Design an intermediate gear for the wheel drive of a sewer crawler. Five run in a row on each side and pass the drive from one axle to the other.

Each meshes on two opposite sides with 27-tooth spur gears, module 1.5, 20 degrees, 8 mm wide, at 40.5 mm centres. It must turn them 1:1. It runs on a sintered bronze bush, 8 mm bore, 12 mm outside and 8 mm long, over a fixed pin. The pocket's two walls are 9 mm apart, of aluminium, and its top and bottom are 23 mm from the pin's axis.

The peak is 5.7 N m through one gear, in both directions, at 50 rpm, greased and sealed. Nobody will open the pocket for routine service. We make 300 crawlers a year, so 3,000 gears.

The 1:1 ratio and the centres fix 27 teeth of module 1.5. At the peak a tooth carries 5.7 / 0.02025 = 280 N, and 280 / (8 × 1.5 × 0.35) is only about 67 MPa at its root. An idler's teeth are loaded on both flanks in every turn, so their roots bend both ways and may bear only about 0.7 of the usual stress. In case-hardened steel that is still far above 67 MPa. But the teeth must last unseen, so wear decides. I turn and hob it from 16MnCr5 and case-harden it. The teeth are thinned by 0.12 mm for backlash.

The pocket is 9 mm wide and the teeth 8 mm. Left alone, the teeth would rub on aluminium. A hub 17 mm across stands 0.3 mm proud on each side and touches first, near the axis where the rubbing is slow. It leaves 0.4 mm of end float. The 12 mm bore has a chamfer at one end to start the pressed bush.

The model, in CadQuery:

```python
"""Idler gear: its hub keeps the teeth off the pocket's walls."""

from math import acos, cos, degrees, pi, radians, sin, tan
import cadquery as cq


def polar(r, angle):
    return r * cos(radians(angle)), r * sin(radians(angle))


LEAD_IN = 0.5
GEAR_M = 1.5
GEAR_TEETH = 27
GEAR_W = 8
BACKLASH = 0.12
IDLER_BUSH_D = 12
IDLER_HUB = 0.3
AXLE_COLLAR_D = 16


def involute(module, teeth, backlash):
    """A spur gear's outline, 20 degrees, with a tooth on +X."""
    pitch = module * teeth / 2
    base, root, tip = pitch * cos(radians(20)), pitch - 1.25 * module, pitch + module
    unroll = lambda r: tan(acos(base / r)) - acos(base / r)
    half = lambda r: degrees((pi * module / 2 - backlash) / (2 * pitch) + unroll(pitch) - unroll(max(r, base)))
    start = max(base, root)
    middle = (start + tip) / 2
    wire = cq.Workplane("XY").moveTo(*polar(root, -half(root)))
    for a in (360 * k / teeth for k in range(teeth)):
        if start > root:
            wire = wire.lineTo(*polar(start, a - half(start)))
        wire = (
            wire.threePointArc(polar(middle, a - half(middle)), polar(tip, a - half(tip)))
            .threePointArc(polar(tip, a), polar(tip, a + half(tip)))
            .threePointArc(polar(middle, a + half(middle)), polar(start, a + half(start)))
        )
        if start > root:
            wire = wire.lineTo(*polar(root, a + half(root)))
        wire = wire.threePointArc(polar(root, a + 180 / teeth), polar(root, a + 360 / teeth - half(root)))
    return wire.close()


GEAR_HUB_R = AXLE_COLLAR_D / 2 + 0.5

hub = cq.Workplane("XY").workplane(offset=-IDLER_HUB).circle(GEAR_HUB_R).extrude(GEAR_W + 2 * IDLER_HUB)

gear = (
    involute(GEAR_M, GEAR_TEETH, BACKLASH)
    .extrude(GEAR_W)
    .union(hub)
    .faces(">Z")
    .workplane(origin=(0, 0, 0))
    .hole(IDLER_BUSH_D)
)
gear = gear.faces(">Z").edges(cq.selectors.RadiusNthSelector(0)).chamfer(LEAD_IN)

result = gear
```
